- A robot vacuum's dock sucks the dust bin empty through a port in the robot's rear wall. This part closes the port at all other times.
- The wall is ABS, 2 mm thick, with an outer radius of 156 mm and a lean of 2.5°.
- Datum: the middle of the rebate, x along the wall toward the robot's flank.
- The rebate is 1 mm deep, 40 mm wide and 41.5 mm high. Its sides bow at 100 mm radius and its corners have 12 mm.
- The port inside it runs from x = -18 to 12 and is 37.5 mm high, with 10 mm corners. From x = 12 to 20 the rebate has a solid floor.
- The dock's suction alone must swing the part outward by 45°; it must shut by itself and lie flush.
- Dust, damp, several openings a day; 200,000 a year.

Opening by suction and shutting by itself calls for a hinge and a spring. One elastomer moulding gives both, with no pin to clog. TPU withstands repeated bending and bonds to the ABS wall.

A 1 mm skin fills the depth of the rebate, so it lies flush, with a 0.4 mm gap round its edge. The part beyond x = 12 is bonded to the solid floor. The rest is free and lands on the rebate's 2 mm ledge, which stops it going inward.

Behind the skin a second layer, 27.5 by 35.5 mm and 1 mm thick, sits in the port with 1 mm of play, or 1.5 mm at the hinge. It doubles the thickness of the moving area, so the bend stays in the hinge: the strip from x = 10.5 to 12, beside the bonded part, where a groove in the back leaves 0.4 mm of skin. There 45° over 1.5 mm stretches the surface by roughly 0.79 × 0.2 / 1.5 = 11%, well within what TPU stands.

The part is moulded to the wall's curve, so it rests shut.

Without the groove, it wouldn't open by 45°. With TPU of about 25 N/mm², bending 39 mm of 1 mm skin that far over 1 mm takes 25 × 39 × 1³ / 12 × 0.79 / 1 = 64 N mm. On 1200 mm² of moving area, on average 15 mm from the hinge, that is 3.6 kPa. The suction would start to open it, but the pressure on it falls as air flows: a dock taken to draw 25 l/s pulls air through the port at 24 m/s, which gives about 0.6 × 24² = 350 Pa, a tenth of what that skin needs. With the groove, the bend takes 64 × 0.4³ / 1.5 = 2.7 N mm, or 0.15 kPa. Even a dock that draws only 17 l/s gives that: 0.6 × 16.4² = 160 Pa.

The part in CadQuery (millimetres):

```python
"""Hatch. The origin is on the robot's upright axis at floor level, Z up; the middle of the rebate is at x = 0, y = -156.3, z = 54.7."""

import math
import cadquery as cq

WALL = 2
BODY_R, SKIRT_Z, LEAN = 157.5, 28, 2.5  # the wall at its lower edge, and its lean
HEIGHT = 97
HATCH_W = 40
HATCH_H = 41.5
HATCH_Z = 54.7
HATCH_ROUND = 12
HATCH_SIDE_R = 100
HATCH_ROOT, HATCH_SEAT, HATCH_SKIN = 12, 2, 1  # its hinge line, and the width and depth of the rebate in which it shuts
HINGE_W, HINGE_T = 1.5, 0.4  # the strip of thin skin on which it swings


def wall_r(z):
    """Outside radius of the leaning side wall."""
    return BODY_R - (z - SKIRT_Z) * math.tan(math.radians(LEAN))


def rect(x0, x1, y0, y1, r=0):
    outline = cq.Sketch().push([((x0 + x1) / 2, (y0 + y1) / 2)]).rect(x1 - x0, y1 - y0).reset()
    return outline.vertices().fillet(r).reset() if r else outline


def wall_band(outer, inner):
    """The layer between two depths under the side wall's face."""
    return (
        cq.Workplane("XZ")
        .polyline([
            (wall_r(20) - outer, 20),
            (wall_r(HEIGHT) - outer, HEIGHT),
            (wall_r(HEIGHT) - inner, HEIGHT),
            (wall_r(20) - inner, 20),
        ])
        .close()
        .revolve(360, (0, 0, 0), (0, 1, 0))
    )


def wall_patch(outline, outer, inner):
    """The part of such a layer that lies behind an outline in (x, z), seen from the rear."""
    prism = cq.Workplane("XZ", origin=(0, -90, 0)).placeSketch(outline).extrude(170)
    return prism.intersect(wall_band(outer, inner))


def hatch_outline(gap=0):
    """A square with bowed sides and round corners."""
    half_w, half_h = HATCH_W / 2 - gap, HATCH_H / 2 - gap
    # the corner where two neighbouring sides meet, from the middle of the hatch
    a, b = HATCH_SIDE_R - HATCH_W / 2, HATCH_SIDE_R - HATCH_H / 2
    d = math.hypot(a, b)
    h = math.sqrt((HATCH_SIDE_R - gap) ** 2 - (d / 2) ** 2)
    x, z = h * b / d - a / 2, h * a / d - b / 2
    return (
        cq.Sketch()
        .arc((x, HATCH_Z + z), (0.0, HATCH_Z + half_h), (-x, HATCH_Z + z))
        .arc((-half_w, HATCH_Z), (-x, HATCH_Z - z))
        .arc((0.0, HATCH_Z - half_h), (x, HATCH_Z - z))
        .arc((half_w, HATCH_Z), (x, HATCH_Z + z))
        .assemble()
        .vertices()
        .fillet(HATCH_ROUND - gap)
        .reset()
    )


def hatch_port(gap=0):
    """The opening inside the hatch's rebate."""
    half = HATCH_H / 2 - HATCH_SEAT - gap
    return rect(HATCH_SEAT + gap - HATCH_W / 2, HATCH_ROOT - gap, HATCH_Z - half, HATCH_Z + half, HATCH_ROUND - HATCH_SEAT - gap)


hatch = wall_patch(hatch_outline(0.4), 0, HATCH_SKIN)  # bonded in the rebate beyond HATCH_ROOT
hatch = hatch.union(wall_patch(hatch_port(1), HATCH_SKIN, WALL))
# groove in the back, which leaves the spring hinge thin enough for the dock's suction
hatch = hatch.cut(
    wall_patch(rect(HATCH_ROOT - HINGE_W, HATCH_ROOT, HATCH_Z - HATCH_H / 2, HATCH_Z + HATCH_H / 2), HINGE_T, WALL + 1)
)

result = hatch
```
